Design the screw that carries a ball bearing as a roller: the bearing is 5 mm wide with a 6 mm bore, its inner ring stands still and may be touched only out to 7.4 mm diameter, and its outer ring must turn freely. Behind it lie a 1 mm spacer with a 4.2 mm bore and an aluminium block with an M4 × 0.7 hole tapped 7.4 mm deep, the last 1.4 mm of it the tap's lead. The roller brings 308 N across the screw at the bearing's middle, 414 N at worst, and up to 41 N along it in either direction, at the outer ring's rim 6.5 mm from the screw's axis; 18,000 a year are tightened by hand from the bearing's side.

The bearing wants a 6 mm seat, but the block offers only an M4 thread, so this is a shoulder screw. It is cold headed from 23MnB4, with a rolled thread and a turned relief, as no heading die can form that undercut, and hardened to class 10.9; then the seat is ground.

Under the 10 mm head a land 7.4 mm across and 0.3 mm high clamps the inner ring alone. A 5.6 mm relief clears the corner of its bore. The seat measures 5.99 mm and ends 4.3 mm down, short of the spacer, so the clamping force goes through the ring.

The length of 12 mm leaves 6 mm in the block, 1.5 diameters, and stays out of the tap's lead. Tightened to 2.5 N m, the screw clamps with about 3.1 kN. The joint would open at about 3.8 N m of bending; the worst load gives 414 × 3.5 + 41 × 6.5 = 1,700 N mm, or 1.7 N m. A 5 mm hexagon socket takes the key.

The part in CadQuery (millimetres):

```python
"""Roller screw."""

from math import cos, pi
import cadquery as cq

BEARING_BORE = 6
BEARING_W = 5
ABUTMENT_D = 7.4  # the most that may bear on the inner ring of a 686ZZ
SPACER_T = 1
ROLLER_HEAD = (10, 5.3, 5, 3.3)  # diameter, height, key, socket depth
LAND_H = 0.3  # under the head; clamps the inner ring alone
RELIEF_D, RELIEF_L, RELIEF_R = 5.6, 0.6, 0.2  # clears the corner of the ring's bore
SHOULDER_D, SHOULDER_L = BEARING_BORE - 0.01, 4.3  # g6, as the inner ring stands still
ROLLER_M, ROLLER_P = 4, 0.7
ROLLER_ENTRY = 1.5 * ROLLER_M
HEAD_EDGE_R = 0.8
KNURL_PITCH, KNURL_DEPTH = 0.8, 0.15  # straight
ROLLER_SCREW_L = BEARING_W + SPACER_T + ROLLER_ENTRY
ROLLER_THREAD_L = ROLLER_SCREW_L - BEARING_W - ROLLER_P
ROLLER_NECK_D = ROLLER_M - 0.65 * ROLLER_P  # the blank of the rolled thread


def cap_head(d, height, key, socket_depth):
    """A knurled socket head that stands on z = 0."""
    knurl = (
        cq.Workplane("XY")
        .polarArray(d / 2, 0, 360, round(pi * d / KNURL_PITCH))
        .polygon(4, 2 * KNURL_DEPTH)
        .extrude(height)
    )
    socket = (
        cq.Workplane("XY", origin=(0, 0, height))
        .polygon(6, key / cos(pi / 6))
        .extrude(-socket_depth)
    )
    return (
        cq.Workplane("XY")
        .circle(d / 2)
        .extrude(height)
        .faces(">Z")
        .edges()
        .fillet(HEAD_EDGE_R)
        .cut(knurl)
        .cut(socket)
    )


head = cap_head(*ROLLER_HEAD)
thread_z = ROLLER_THREAD_L - ROLLER_SCREW_L

# land, relief, the bearing's seat with its lead-in, neck and thread
screw = (
    cq.Workplane("XZ")
    .moveTo(0, LAND_H)
    .lineTo(0, -ROLLER_SCREW_L)
    .lineTo(ROLLER_M / 2, -ROLLER_SCREW_L)
    .lineTo(ROLLER_M / 2, thread_z)
    .lineTo(ROLLER_NECK_D / 2, thread_z)
    .lineTo(ROLLER_NECK_D / 2, -BEARING_W)
    .lineTo(SHOULDER_D / 2, -SHOULDER_L)
    .lineTo(SHOULDER_D / 2, -RELIEF_L)
    .lineTo(RELIEF_D / 2, -RELIEF_L)
    .lineTo(RELIEF_D / 2, -RELIEF_R)
    .tangentArcPoint((RELIEF_D / 2 + RELIEF_R, 0), relative=False)
    .lineTo(ABUTMENT_D / 2, 0)
    .lineTo(ABUTMENT_D / 2, LAND_H)
    .close()
    .revolve(360, (0, 0, 0), (0, 1, 0))
    .faces("<Z")
    .edges()
    .chamfer(ROLLER_M / 10)
    .union(head.translate((0, 0, LAND_H)))
)

result = screw
```
